- Handle of an IV needle; blood must be seen in it. Datum: the catheter hub's rear face; x rearward.
- Catheter hub: barrel 6.3 across at 0, 6.45 at x = -8.7; lugs at both sides, 7.78 across and 3.0 wide; Luer mouth 4.3. The handle pushes on its rear face, keeps the needle's bevel up, and lets go at 5 N or less.
- Needle: 0.7 tube on the axis, butt at x = 0.5; pull 20 N.
- Safety clip: rear face at x = -6.85; the handle pushes it home.
- Vent plug: male Luer, tip at x = 2.0, seated 6.3 deep; its skirt, 7.2 inside, starts at x = 5.7.
- Thumb push 10 N forward. Room above the axis: 19 mm.
- 20 million a year.

Blood has to be seen, so this is clear medical polystyrene, moulded along the axis and parted round the thumb plate.

A spout 6.8 long reaches to just behind the clip and also holds the needle. Its glue seat is 5.3 long behind a 1.5 well: 20 N over π x 0.7 x 5.3 is 1.7 MPa. Behind it, a female Luer serves as the blood chamber.

The collar, 8.2 inside, clears the lugs. Four keys straddle them with 0.1 play a side and keep the bevel up. Two inner ribs, above and below, are 0.1 tight on the barrel at the collar's mouth. The barrel's taper frees them after about 5.5 mm.

The plate rises 16.2 and thickens from 1.3 at the top toward the collar. With 10 N at its top edge the root sees about 24 MPa, against some 40 for polystyrene. A ridge near the top edge stops the thumb slipping.

The part in CadQuery (millimetres):

```python
"""Needle hub."""

import math

import cadquery as cq

TAPER = 0.06
MOUTH = 4.3
LUER_L = 7.6
LUG_ACROSS = 7.78
LUG_W = 3.0
HUB_END = 17.1
BARREL_D = (6.5, 6.6, 6.3)
NEEDLE_D = 0.7
CLIP_X = 10.2
CLIP_T = 0.1
COLLAR_D, COLLAR_BORE, COLLAR_L, KEY_L, KEY_T = 9.9, 8.2, 8.7, 8.2, 0.7
PLATE_T, PLATE_TOP, PLATE_W, PLATE_WAIST, PLATE_LEAN = 1.3, 16.2, 16.2, 9.3, 3
ROOT_T, FRONT_LEAN = 1.9, 1  # the plate thickens toward the collar
RIDGE_W, RIDGE_H, RIDGE_T = 9.2, 1.2, 1.0
BOSS_D, BOSS_BORE, BOSS_L, CHAMBER_D = 8.8, 7.6, 4.2, 5.7
PILOT_L, PILOT_PLAY, GRIP, GRIP_W = 1.5, 0.1, 0.1, 0.7
SPOUT_L, SPOUT_D = HUB_END - CLIP_X - CLIP_T, (2.5, 2.8)  # carries the needle, and pushes the clip home
CHAMBER_X, GLUE_GAP, WELL_D, WELL_L, WEB_T = 0.7, (0.07, 0.02), 1.4, 1.5, 0.55
CHAMBER_END = CHAMBER_X + LUER_L


def leaning(angle):
    """The YZ plane, its top leaning forward (toward -X) by this angle."""
    a = math.radians(angle)
    return cq.Plane(origin=(0, 0, 0), xDir=(0, 1, 0), normal=(math.cos(a), 0, math.sin(a)))


PLATE_PLANE = leaning(PLATE_LEAN)


def socket(depth):
    """Radius of a female Luer at this depth."""
    return (MOUTH - TAPER * depth) / 2


seat = [(0, NEEDLE_D / 2 + GLUE_GAP[1]), (WELL_L - SPOUT_L, NEEDLE_D / 2 + GLUE_GAP[0]), (-SPOUT_L, WELL_D / 2)]
spout = [(-SPOUT_L, SPOUT_D[0] / 2), (-PILOT_L - 0.6, SPOUT_D[1] / 2), *[(-x, socket(x) - PILOT_PLAY / 2) for x in (PILOT_L, 0)]]
barrel = BARREL_D[2] + (BARREL_D[1] - BARREL_D[2]) * COLLAR_L / HUB_END  # the catheter hub at the collar's mouth

# Thumb plate, with a ridge behind its top edge
side = [(COLLAR_D / 2 - 0.1, 0), (PLATE_WAIST / 2, 5), (PLATE_WAIST / 2 + 0.8, 10), (PLATE_W / 2, PLATE_TOP - 0.4)]
other = [(-x, y) for x, y in reversed(side)]
outline = (
    cq.Workplane(leaning(FRONT_LEAN))
    .workplane(offset=PLATE_T - ROOT_T)
    .moveTo(*side[0])
    .spline(side[1:], includeCurrent=True)
    .threePointArc((0, PLATE_TOP), other[0])
    .spline(other[1:], includeCurrent=True)
    .close()
)
plate = cq.Solid.extrudeLinear(cq.Face.makeFromWires(outline.val()), cq.Vector(2 * ROOT_T, 0, 0))
front = cq.Workplane(PLATE_PLANE).workplane(offset=PLATE_T).rect(50, 50).extrude(10)
hub = cq.Workplane(obj=plate).edges("|X").edges(">Z").fillet(1.2).cut(front)

slot = (
    cq.Workplane(PLATE_PLANE)
    .workplane(offset=PLATE_T / 2)
    .pushPoints([(0, PLATE_TOP - 0.2 - RIDGE_H / 2)])
    .slot2D(RIDGE_W, RIDGE_H)
)
ridge = cq.Solid.extrudeLinear(cq.Face.makeFromWires(slot.val()), cq.Vector(PLATE_T / 2 + RIDGE_T, 0, 0))
hub = hub.union(cq.Workplane(obj=ridge))

# Collar, boss and flashback chamber
groove = (PLATE_T, CHAMBER_D / 2 + 0.05), (PLATE_T, BOSS_BORE / 2 - 0.03)
outside = (
    cq.Sketch()
    .polygon([
        (-COLLAR_L, 0), (CHAMBER_END, 0), (CHAMBER_END, CHAMBER_D / 2 - 0.05), *groove, (BOSS_L, BOSS_BORE / 2), (BOSS_L, BOSS_D / 2),
        (PLATE_T, BOSS_D / 2 + 0.05), (PLATE_T, COLLAR_D / 2), (0, COLLAR_D / 2), (-COLLAR_L, COLLAR_D / 2 - 0.08), (-COLLAR_L, 0),
    ])
    .vertices(cq.selectors.BoxSelector((PLATE_T - 0.1, CHAMBER_D / 2, -1), (PLATE_T + 0.1, BOSS_D / 2 + 0.1, 1)))
    .fillet(0.3)
    .reset()
)
hub = hub.union(cq.Workplane("XY").placeSketch(outside).revolve(360, (0, 0, 0), (1, 0, 0)))

webs = (
    cq.Workplane("YZ", origin=(PLATE_T, 0, 0))
    .polarArray((CHAMBER_D + BOSS_BORE) / 4, 0, 360, 4)
    .rect((BOSS_D - CHAMBER_D) / 2, WEB_T)
    .extrude(BOSS_L - PLATE_T)
)
hub = hub.union(webs)

# Female Luer, a recess for the needle's butt, its seat and glue well, a pilot that enters the catheter hub's Luer, and the collar's bore
floor = (0, COLLAR_BORE / 2 - 0.04)
inside = (
    cq.Sketch()
    .polygon([
        (-COLLAR_L, 0), (CHAMBER_END, 0), (CHAMBER_END, socket(0)), (CHAMBER_X, socket(LUER_L)), (CHAMBER_X, WELL_D), (0, WELL_D / 2),
        *seat, *spout, floor, (-COLLAR_L, COLLAR_BORE / 2 + 0.04), (-COLLAR_L, 0),
    ])
    .vertices(cq.selectors.NearestToPointSelector((*floor, 0)))
    .fillet(0.15)
    .reset()
)
hub = hub.cut(cq.Workplane("XY").placeSketch(inside).revolve(360, (0, 0, 0), (1, 0, 0)))

# Two ribs spring the collar's mouth oval on the outside of the barrel, whose taper lets them go gently
ribs = (
    cq.Workplane("YZ")
    .polarArray((barrel - GRIP) / 2 + 1.4 / 2, 90, 360, 2)
    .slot2D(1.4, GRIP_W)
    .extrude(0.3 - COLLAR_L)
)
hub = hub.union(ribs)

# Keys straddle the Luer lugs and keep the bevel up
keys = (
    cq.Workplane("ZY")
    .rarray(LUG_W + KEY_T + 0.2, LUG_ACROSS, 2, 2)
    .rect(KEY_T, 1.7)
    .extrude(KEY_L, taper=0.6)
    .intersect(cq.Workplane("ZY").circle(COLLAR_BORE / 2 + 0.3).extrude(KEY_L))
)
hub = hub.union(keys)

result = hub
```
